Design the piece that joins two folding blades to a drone's motor. The motor's top face has a 4 mm pilot in the middle and two M3 threads, 15 mm apart. It gives up to 0.9 N m and 6,500 rpm, and brakes as well as drives.

Each blade hangs on a shoulder screw 22 mm from the shaft. The shoulder is 4 mm thick and 10 mm long, the M3 thread below it 4 mm. Blade root and washers stack to 6 mm; the root is 14 mm wide. Above them lies a flat 2 mm cap, which holds the top of both shoulders and is clamped by the same two motor screws. At full speed each blade pulls outward with 580 N, which must not load the thread.

When folded, the blades should meet a stop. It gets sprayed with salt water. We make 160 a year.

The 580 N decides how the blades are held. If the shoulder merely stood on the hub, the thread would carry the pull in bending. So each pivot has a 4 mm seat, 2 mm deep, above its M3 thread. Seat and cap then share the pull, 290 N each, and the seat sees 290 / (4 x 2) = 36 MPa.

The bar is 6 mm thick and 15 mm wide with round ends: 2 mm of seat plus 4 mm of thread. A boss in the middle rises another 6 mm, which leaves exactly the blades' stack under the cap. It is 7 mm wide, so the blades can swing far back before they meet its sides.

The pilot hole centres the hub, and the two screws carry the torque either way: 0.9 N m / 15 mm = 60 N each.

I mill it from 6061-T6, with boss, pilot and pivots in one set-up to keep the balance, and anodise it.

The model, in build123d:

```python
"""Propeller hub. Two screws beside the pilot carry the torque either way round. The boss carries the cap and stops the blades as they fold."""

from build123d import *

M3 = 3
M3_CLEAR = 3.4
PILOT_D = 4
HUB_W, HUB_T, HUB_GAP, HUB_BOSS_W, HUB_SCREWS, PIVOT_R, PIVOT_D = 15, 6, 6, 7, 15, 22, 4
PIVOT_SEAT = 2
BASE = (Align.CENTER, Align.CENTER, Align.MIN)
HANG = (Align.CENTER, Align.CENTER, Align.MAX)


def hub_outline():
    with BuildSketch() as outline:
        SlotCenterToCenter(2 * PIVOT_R, HUB_W)
    return outline.sketch


with BuildPart() as hub:
    extrude(hub_outline(), amount=HUB_T)
    with BuildSketch(Plane.XY.offset(HUB_T)):
        SlotCenterToCenter(HUB_SCREWS, HUB_BOSS_W)
    extrude(amount=HUB_GAP)
    for radius, count, d in ((0, 1, PILOT_D), (HUB_SCREWS / 2, 2, M3_CLEAR), (PIVOT_R, 2, M3)):
        with PolarLocations(radius, count):
            Cylinder(d / 2, HUB_T + HUB_GAP, align=BASE, mode=Mode.SUBTRACT)
    with Locations((-PIVOT_R, 0, HUB_T), (PIVOT_R, 0, HUB_T)):
        Cylinder(PIVOT_D / 2, PIVOT_SEAT, align=HANG, mode=Mode.SUBTRACT)

result = hub.part
```
